One part must carry a robot's head and both of its arms. It sits on a flat rib. Datum: the rib's top face, straight under the head's axis.

- Below: two M5 screws at ±50, 32 mm behind. Two 2.9 mm screws pass up at ±62, on the datum line.
- Head axis, 110.7 up: on each side a stub's flange lies on a face 107.5 from the middle; its 17 mm body goes inward, and three M3 screws sit on a 24 circle.
- Shoulder axis, 51.7 up, same faces: four M3 screws on a 56 circle.
- An M5 stop screw on each side, 29 from the head's axis, 23° forward of straight down.

Inside, the yoke's wall begins 103 from the middle. The head weighs 1.3 kg and gets touches of 10 N; one side alone takes its sideways load. Each arm reacts with up to 2.1 N·m. Yearly need: 1,000.

Both axes share the same two faces, so a U of bent sheet holds all of it: outer faces 215 apart, cheeks 76 wide that taper toward the top. I choose 3.04 steel, laser cut and zinc plated. It gives an M3 thread about six turns, so stubs and shoulders screw straight into the sheet where no nut could be reached. The stop screws get M5 clinch nuts.

With a sideways push of 10 N on one cheek, its root sees 10 × 110.7 = 1.1 N·m on a modulus of 76 × 3.04²/6 = 117 mm³, or 9.5 MPa. With the base's own bending, the top moves about 0.3.

The cheeks' inner faces are 104.5 from the middle and so clear the yoke's wall. The base runs 5 further back between the cheeks, to give the M5 holes an edge of 11. It has a slot of 84 x 40, and each cheek an opening of 32 at the shoulder.

The part in build123d (millimetres):

```python
"""Neck bracket. Its origin lies under the axis of the head."""

import math
from build123d import *

HEAVY = 3.04  # sheet of the brackets that are tapped M3
ALU = 2.28  # sheet of decks, ribs and the head carrier
BEND = 2.5  # inside radius of all bends
CLEAR = {2.2: 2.5, 2.9: 3.3, 3: 3.4, 4: 4.5, 5: 5.5, 6: 6.6, 8: 8.4}  # clearance holes
CLINCH = {3: (4.2, 6.3, 1.5), 4: (5.4, 7.9, 2), 5: (6.4, 8.7, 2)}  # clinch nuts: hole, body, height
SPINE_X = 50
SPINE_Y = 20
SPINE_TOP = 800
PIVOT_Y, PITCH_Z, SHOULDER_Z = -12, 913, 854
LIMIT_R = 29
LIMIT_ANGLE = 23
YOKE_SCREW_X = 62
NECK_X, NECK_W = 107.5, 76  # outer face and width of the neck bracket
STUB_PCD = 24
STUB_D = 17
CUP_PCD = 56


def sin(degrees):
    return math.sin(math.radians(degrees))


def cos(degrees):
    return math.cos(math.radians(degrees))


def mirrored(half):
    return [*half, *[(-x, y) for x, y in half[::-1]]]


def circle_of(d, count, first=0):
    return [(d / 2 * cos(first + 360 * k / count), d / 2 * sin(first + 360 * k / count)) for k in range(count)]


def rod(start, way, d, length):
    return Solid.make_cylinder(d / 2, length, Plane(start, z_dir=way))


UP = (0, 0, 1)
LIMIT_Y, LIMIT_Z = PIVOT_Y - LIMIT_R * sin(LIMIT_ANGLE), PITCH_Z - LIMIT_R * cos(LIMIT_ANGLE)
NECK_Z = SPINE_TOP + ALU
BARREL_SCREWS = circle_of(CUP_PCD, 4, 45)


def fold(corner, outward, along, t, width, height, holes=(), outline=None):
    """A flange and its bend. corner: the middle of the sharp outer edge; holes (x, y, d) and outline are measured from there, y along the flange."""
    r = BEND + t
    with BuildPart() as flange:
        with BuildSketch(Plane.YZ):
            with Locations((r, -r)):
                Circle(r)
                Circle(BEND, mode=Mode.SUBTRACT)
            Rectangle(r, r, align=(Align.MIN, Align.MAX), mode=Mode.INTERSECT)
        extrude(amount=width / 2, both=True)
        with BuildSketch() as leaf:
            if outline:
                add(outline)
            else:
                Polygon((-width / 2, r), (width / 2, r), (width / 2, height), (-width / 2, height), align=None)
                fillet(leaf.vertices().group_by(Axis.Y)[-1], 3)
            for x, y, d in holes:
                with Locations((x, y)):
                    Circle(d / 2, mode=Mode.SUBTRACT)
        extrude(amount=-t)
    return Plane(corner, x_dir=Vector(along).cross(Vector(outward)), z_dir=outward) * flange.part


def drilled(points, d):
    return [rod((x, y, -10), UP, d, 40) for x, y in points]


HEAVY_R = BEND + HEAVY
SPINES = [(-SPINE_X, SPINE_Y), (SPINE_X, SPINE_Y)]
STUB_SCREWS = circle_of(STUB_PCD, 3, 90)

w, pitch, shoulder = NECK_W / 2, PITCH_Z - NECK_Z, SHOULDER_Z - NECK_Z
with BuildSketch() as cheek:
    Polygon(*mirrored([(w, HEAVY_R), (w, shoulder + 14), (17, pitch + 18)]), align=None)
    fillet(cheek.vertices().filter_by(lambda v: v.Y > shoulder), 12)
with BuildPart() as bracket:
    with BuildSketch():
        Polygon(*mirrored([(NECK_X - HEAVY_R, -w), (NECK_X - HEAVY_R, w), (80, w), (70, w + 5)]), align=None)
        SlotOverall(84, 40, mode=Mode.SUBTRACT)
    extrude(amount=HEAVY)
    for s in (1, -1):
        tapped = [(x, pitch + y, 3) for x, y in STUB_SCREWS] + [(s * x, shoulder + y, 3) for x, y in BARREL_SCREWS]
        limit = (s * (LIMIT_Y - PIVOT_Y), LIMIT_Z - NECK_Z, CLINCH[5][0])
        add(fold((s * NECK_X, 0, 0), (s, 0, 0), UP, HEAVY, NECK_W, 0, [(0, pitch, STUB_D + 0.2), (0, shoulder, 32), limit, *tapped], cheek.sketch))
    add([*drilled([(x, y - PIVOT_Y) for x, y in SPINES], CLEAR[5]), *drilled([(-YOKE_SCREW_X, 0), (YOKE_SCREW_X, 0)], CLEAR[2.9])], mode=Mode.SUBTRACT)

result = bracket.part
```
